Design the rest that catches a folded arm of our spraying drone and keeps it there on farm tracks.

The datum is a point on the outer face of a side beam, a flat 60 mm high; x runs out from it and y up. The beam offers four M4 threads at y = ±17 mm and 15 mm to either side along the beam. Toward the beam's nearer end, a corner block and the head of a screw in it leave 21.1 mm free along the beam from the datum. The arm is a 40 mm carbon tube. At rest its axis crosses the plane x–y at x = 102, y = 117, sloping 19° to that plane's normal. It swings in from outside, almost level, by hand.

Two of the four places on each machine have the tube above the beam, and two have it as far below, so one piece should serve both. The arm pushes with about 100 N on a rough road, in any direction in the plane. The tube must not be scratched, and no tool may be needed to free it. Spray and sun reach the part. We need 8,000 a year.

An open fork suits a tube that arrives sideways. I mould it in glass-filled nylon. It is symmetrical about its middle plane, so turned over it serves the low places too.

The seat has a radius of 22.2 mm, 2.2 more than the tube's. Because the tube crosses at 19°, seat and mouth flare by 20° from a waist in the middle of the 18 mm thickness. A straight bore would bear on its edges.

Bare glass-filled nylon would scratch a tube that shakes on it, so I ask the arm's designer to wrap the tube in a 0.4 mm polyurethane film where it rests, 60 mm along it. Cut at 19°, the wrapped tube is 40.8 / cos 19° = 43.2 mm high. The mouth is 44.4 mm wide at its waist, which leaves 0.6 mm on each side. With a seat of 21.2 mm radius and a mouth of 42.4 mm, even the bare tube, 42.3 mm high, would have only 0.1 mm to spare.

In each jaw is a hole for an 8 mm rubber cord. The cords stand 39.6 mm apart, just outside the tube's centre, so the tube, 43.2 mm high, squeezes past them and is caught behind. Each cord is 8 mm long and glued in the middle of its hole, so that the rubber can bulge endways; a cord as long as the hole would block the slanting tube.

The cords alone don't hold the arm against 100 N outward. Squeezed by 1.4 mm, 0.175 of its width, a cord presses with roughly 0.175 × 6 MPa × 8 × 7 mm = 59 N. The tube meets it there at about 10°, so the two hold back 2 × 59 × sin 10°, some 20 N, and friction on a wet, shaking tube can't be counted on for the rest. So there is a slot of 18 × 4 mm through the web, between the seat's wall and the nearest cross rib. A 15 mm webbing strap with a side-release buckle goes through it and round the front of the tube, and opens by hand. At 100 N it bears on the web with 100 / (15 × 2.6) = 2.6 MPa. It must be buckled shut again before each flight: at the high places a rotor's blades pass some 160 mm from the slot, and an open strap, about 200 mm long, could slip through and reach them.

The body is a 2.6 mm web with 2.4 mm ribs, which keeps the sections even for moulding. Just above the foot the stem is narrowest, about 36 mm across. There 100 N at 130 mm gives some 8 MPa in the edge ribs. The foot is 41 × 56 mm and 3.2 thick, with four 4.5 mm holes. It clears the screw head in the corner block by 21.1 − 20.5 = 0.6 mm; a foot 42 mm wide would clear it by only 0.1 mm, less than a moulding varies.

The model, in CadQuery:

```python
"""Arm holder. A ribbed fork. Its seat is waisted, because the folded arm crosses it at a slope."""

import math
import cadquery as cq

ARM_Z = 472  # arm axes above the ground
ARM_TURNS = (-45, 45, 135, 225)  # front left, rear left, rear right, front right
HINGE_R = 322
HINGE_OFFSET, FOLD = 36, 135  # the pin stands beside the tube
HINGE_ROLL, HINGE_SKEW = 12, 6  # it leans about and along the arm, so that the arms of each side fold into a Z
BEAM_W = 25
SIDE_RIB_Z = 17
SIDE_X = 165.5
HOLDER_Y, HOLDER_T, HOLDER_WEB, HOLDER_RIB = 114, 18, 2.6, 2.4
HOLDER_FOOT, HOLDER_SCREW = (3.2, 41, 56), (15, SIDE_RIB_Z)
CLIP_R, CLIP_WALL, CLIP_OUT, CLIP_MOUTH, CLIP_LEAN, CLIP_FLARE, CLIP_TIP = 22.2, 4.2, 35, 44.4, 5, 20, 15  # room for the tube's 0.4 film
BUFFER_D = 8
BUFFER_AT = (8, 23.8)
STRAP_SLOT, STRAP_TURN = (-38, -34, -9, 9), 24  # a 15 mm strap goes through the web here and round the tube
SIDES = (1, -1)


def polar(r, angle):
    return r * math.cos(math.radians(angle)), r * math.sin(math.radians(angle))


def turn_z(angle):
    return cq.Location((0, 0, 0), (0, 0, 1), angle)


def point(place, x=0, y=0, z=0):
    return (place * cq.Location((x, y, z))).toTuple()[0]


def clip_centre():
    """Where the folded front left arm passes its holder, from the side beam's outer face and the arm axis."""
    arm = cq.Location((0, 0, ARM_Z), (0, 0, 1), ARM_TURNS[0])
    hinge = arm * cq.Location((HINGE_R, 0, 0), (1, 0, 0), HINGE_ROLL)
    pin = cq.Location((0, HINGE_OFFSET, 0), (0, 1, 0), HINGE_SKEW)
    folded = hinge * pin * turn_z(FOLD) * pin.inverse
    start = cq.Vector(*point(folded))
    way = cq.Vector(*point(folded, x=1)) - start
    centre = start + way * ((HOLDER_Y - start.y) / way.y)
    return centre.x - SIDE_X - BEAM_W / 2, centre.z - ARM_Z


CLIP = cq.Location((*clip_centre(), 0)) * turn_z(CLIP_LEAN)
BUFFERS = [point(CLIP, BUFFER_AT[0], way * BUFFER_AT[1])[:2] for way in SIDES]

(foot_t, foot_w, foot_h), half = HOLDER_FOOT, HOLDER_T / 2


def spot(r, angle):
    return point(CLIP, *polar(r, angle))[:2]


jaws = [point(CLIP, CLIP_TIP, way * (CLIP_OUT - 4))[:2] for way in (-1, 1)]
plan = [
    (1, 2 - foot_h / 2),
    spot(CLIP_OUT, 268),
    *jaws,
    spot(CLIP_OUT + 1, 110),
    spot(CLIP_OUT, 144),
    (1, foot_h / 2 - 2),
]

ribs = CLIP * turn_z(46)
pockets = (
    cq.Sketch()
    .face(cq.Wire.makePolygon([cq.Vector(x, y, 0) for x, y in plan], close=True).offset2D(-HOLDER_RIB)[0])
    .push(BUFFERS)
    .circle(BUFFER_D / 2 + HOLDER_RIB - 0.5, mode="s")
    .push([CLIP])
    .circle(CLIP_R + CLIP_WALL, mode="s")
    .push([CLIP * cq.Location((BUFFER_AT[0] - 3 + 20, 0, 0))])
    .rect(40, 80, mode="s")
    .push([ribs * cq.Location((-61, 0, 0))])
    .rect(122, HOLDER_RIB, mode="s")
    .push([ribs * cq.Location((x, 0, 0)) for x in (-58, -90, -122)])
    .rect(HOLDER_RIB, 200, mode="s")
    .push([((foot_t + 0.1 - 10) / 2, 0)])
    .rect(foot_t + 0.1 + 10, 120, mode="s")
    .reset()
)

body = cq.Workplane("XY").polyline(plan).close().extrude(half, taper=1).mirror("XY", union=True)
for cell in pockets.faces().vals():
    if cell.Area() > 60:
        pocket = cq.Workplane(
            obj=cq.Solid.extrudeLinear(cell, cq.Vector(0, 0, half - HOLDER_WEB / 2), 1)
        ).translate((0, 0, -half))
        body = body.cut(pocket).cut(pocket.mirror("XY"))

flare = half * math.tan(math.radians(CLIP_FLARE))
seat = (
    cq.Workplane("XZ")
    .polyline([(0, -half), (CLIP_R + flare, -half), (CLIP_R, 0), (CLIP_R + flare, half), (0, half)])
    .close()
    .revolve(360, (0, 0, 0), (0, 1, 0))
)
gap = CLIP_MOUTH / 2
mouth = (
    cq.Workplane("YZ")
    .polyline([
        (gap + flare, -half), (gap, 0), (gap + flare, half),
        (-gap - flare, half), (-gap, 0), (-gap - flare, -half),
    ])
    .close()
    .extrude(40)
)
buffers = cq.Workplane("XY").pushPoints(BUFFERS).circle(BUFFER_D / 2).extrude(half, both=True)
x0, x1, y0, y1 = STRAP_SLOT
strap = (
    cq.Workplane("XY")
    .box(x1 - x0, y1 - y0, HOLDER_T)
    .edges("|Z")
    .fillet(1)
    .translate(((x0 + x1) / 2, (y0 + y1) / 2, 0))
)
body = (
    body.cut(seat.val().moved(CLIP))
    .cut(mouth.val().moved(CLIP))
    .cut(buffers)
    .cut(strap.val().moved(CLIP * turn_z(STRAP_TURN)))
)

foot = (
    cq.Workplane("XY")
    .center((foot_t - 1) / 2, 0)
    .rect(foot_t + 1, foot_h)
    .extrude(foot_w / 2, taper=0.6)
    .mirror("XY", union=True)
    .cut(cq.Workplane("XY").box(10, 2 * foot_h, 2 * foot_w).translate((-5, 0, 0)))
)
screws = (
    cq.Workplane("YZ")
    .rarray(2 * HOLDER_SCREW[1], 2 * HOLDER_SCREW[0], 2, 2)
    .circle(4.5 / 2)
    .extrude(foot_t)
)

result = body.union(foot).cut(screws)
```
